- Closes the underside of a 23 × 12 mm servo body, corners R1, and protects its circuit board. Needed: 5,000 a year.
- Datum: z = 0 at the servo's bottom, x from the footprint's centre. The body above starts at z 7.3.
- That body has a round-ended locating lip, 0.5 deep, half width 5.18, ends centred at x −5.8 and 5.15. It is cut away 7.4 wide at the lead's end, and round the motor.
- Board: 20.8 × 9.8 with round ends, centred at x −0.3, underside at z 1.1. Film and foam under it are 0.7 thick when free and need 0.2 of squeeze.
- Motor: Ø11.7 at x 5.15, down to z 3.1; the body above has 3.1 wide windows beside it.
- Lead, at the −x end, centred at z 6: soft neck 5 × 2.9, to be squeezed by 0.3; behind it a flange 7 × 4.6 × 1.2, starting 0.8 inside the end face.
- Four M1.2 × 22 screws at (±10.2, ±4.7), tips at z 22.7, heads Ø1.8 × 0.5, which must not stand out.

Board, foam and film add up to a floor at z 0.6, so the floor is 0.6 mm thick. A wall that thin, with sunk screw heads beside it, suits aluminium 6061-T6 milled from bar.

The board room has a half width of 5.2. This takes the lip with 0.02 mm of play and leaves side walls of 0.8. Round the motor it opens to 11.78 from z 3.0 upwards. That would leave 0.11 mm of wall at the sides, so 3.1 mm slots continue the windows down to that sill.

At the lead's end the notch is 5 wide and 2.6 deep from the joint. The body above closes it, and the 2.9 mm neck is squeezed by the 0.3 asked. A pocket behind leaves 0.8 mm of wall for the flange to pull against.

Head seats are 0.7 deep, so the heads lie 0.2 below the surface.

CAD program (CadQuery, mm):

```python
"""Bottom cover."""

import cadquery as cq

CASE_L = 23
CASE_W = 12
CORNER_R = 1
LOW_SEAM = 7.3
EDGE_BREAK = 0.1
FOOT_BEVEL = 0.25
OUT_X = -5.8
WINDOW_W, WINDOW_SILL = 3.1, 3
ROOM_R = 5.2
LIP_PLAY = 0.02
FLOOR = 0.6
SCREW_PITCH = (20.4, 9.4)
SCREW_HOLE = 1.3
HEAD_HOLE = 1.9
HEAD_SEAT = 0.7
STAGES = [(7, 26, 0.3, 0.06), (8, 30, 0.3, 0.03), (7, 31, 0.3, 0.02), (7, 23, 0.4, 0.02)]
CENTRES = [module * (pinion + wheel) / 2 for pinion, wheel, module, _ in STAGES]
MIDDLE_X = OUT_X + CENTRES[3]  # the gear shaft between the output and the motor
MOTOR_X = MIDDLE_X + CENTRES[0]
MOTOR_D = 11.7
MOTOR_BORE = MOTOR_D + 0.04  # bond line
RELIEF_Z = 6
NECK_W, NECK_H, NECK_L = 5, 2 * (LOW_SEAM - RELIEF_Z), 0.8
FLANGE_LAP = 1
FLANGE_PLAY = 0.1
FLANGE_ROOM_W, FLANGE_ROOM_L, FLANGE_ROOM_R = 7.4, 3, 0.8


def level(z, x=0):
    return cq.Workplane("XY", origin=(x, 0, z))


def room(r, end):
    """A round-ended room, its ends centred on the output axis and on x = end."""
    return (
        level(FLOOR, (OUT_X + end) / 2)
        .slot2D(end - OUT_X + 2 * r, 2 * r)
        .extrude(LOW_SEAM - FLOOR)
    )


def flange_room():
    return (
        level(LOW_SEAM, -CASE_L / 2 + NECK_L + FLANGE_ROOM_L / 2)
        .rect(FLANGE_ROOM_L, FLANGE_ROOM_W)
        .extrude(-(NECK_H + FLANGE_LAP + FLANGE_PLAY))
        .edges("|Z")
        .fillet(FLANGE_ROOM_R)
    )


cover = (
    level(0)
    .rect(CASE_L, CASE_W)
    .extrude(LOW_SEAM)
    .edges("|Z")
    .fillet(CORNER_R)
    .faces("<Z")
    .edges()
    .chamfer(FOOT_BEVEL)
    .faces(">Z")
    .edges()
    .chamfer(EDGE_BREAK)
)

# board room
cover = cover.cut(room(ROOM_R, MOTOR_X))

# the motor's end, and the feet of the windows
motor_end = level(WINDOW_SILL, MOTOR_X).circle(MOTOR_BORE / 2 + LIP_PLAY).extrude(LOW_SEAM - WINDOW_SILL)
windows = level(WINDOW_SILL, MOTOR_X).rect(WINDOW_W, 2 * CASE_W).extrude(LOW_SEAM - WINDOW_SILL)
cover = cover.cut(motor_end.union(windows))

# notch for the strain relief's neck, and room for its flange
neck = level(LOW_SEAM, -CASE_L / 2).rect(4 * NECK_L, NECK_W).extrude(-NECK_H)
cover = cover.cut(neck).cut(flange_room())

# sunk screw heads
cover = (
    cover.faces("<Z")
    .workplane(origin=(0, 0, 0))
    .rarray(*SCREW_PITCH, 2, 2)
    .cboreHole(SCREW_HOLE, HEAD_HOLE, HEAD_SEAT)
)

result = cover
```
